- Seals a small inspection window in the lid of a servo drive against dust and water jets.
- Datum: the window's centre.
- Lid: a groove 3 wide and 1.35 deep, its middle line 19 x 33.2 mm with 2.5 mm corners.
- Window: clear polycarbonate, 3.5 mm thick, flat where it covers the groove. It comes to rest on the lid round the groove.
- A single M2.5 screw, 5.6 and 4.6 mm off the centre, holds the window down. The window must not bow or lift at the far end.
- Fitters take it off to set address switches, so the seal must recover and be used again.
- 2,000 needed yearly.

One small screw near the middle has to close a line 100 mm long, so closing force decides the material. Solid rubber squeezed by a third would take hundreds of newtons and bow the window. Closed-cell silicone sponge takes about 0.1 MPa: over 100 x 2 mm that is some 20 N. Its closed cells keep water out, and it springs back when the window is removed.

The ring is 2 mm wide and 2 mm high. In the 1.35 mm groove it is pressed down by 0.65 mm, or 32 %, which leaves enough squeeze at the end farthest from the screw. Half a millimetre is free on either side, so it drops in by hand. It is cut from sheet on a steel-rule die.

The part in build123d (millimetres):

```python
"""Window seal. The window's centre lies at x = 157.6, y = 0; z = 0 is the groove's floor."""

from build123d import *

WINDOW_X = 157.6
WINDOW_SEAL = (19, 33.2)
WINDOW_SEAL_WIDE = 2
WINDOW_SEAL_HIGH = 2


def rounded(corners):
    """A polygon of corners (x, y, radius)."""
    with BuildSketch() as sketch:
        Polygon(*[c[:2] for c in corners], align=None)
        for x, y, radius in corners:
            if radius:
                fillet(sketch.vertices().sort_by_distance((x, y, 0))[0], radius)
    return sketch.sketch


def oblong(x0, x1, half, radius, z=0):
    return Pos(0, 0, z) * rounded([(x0, -half, radius), (x1, -half, radius), (x1, half, radius), (x0, half, radius)])


def centred(x, size, radius, z=0, more=0):
    return oblong(x - size[0] / 2 - more, x + size[0] / 2 + more, size[1] / 2 + more, radius + more, z)


def window_seal_outline(wide):
    return centred(WINDOW_X, WINDOW_SEAL, 2.5, more=wide / 2) - centred(WINDOW_X, WINDOW_SEAL, 2.5, more=-wide / 2)


outline = window_seal_outline
wide = WINDOW_SEAL_WIDE
high = WINDOW_SEAL_HIGH

with BuildPart() as gasket:
    extrude(outline(wide), high, dir=(0, 0, 1))

result = gasket.part
```
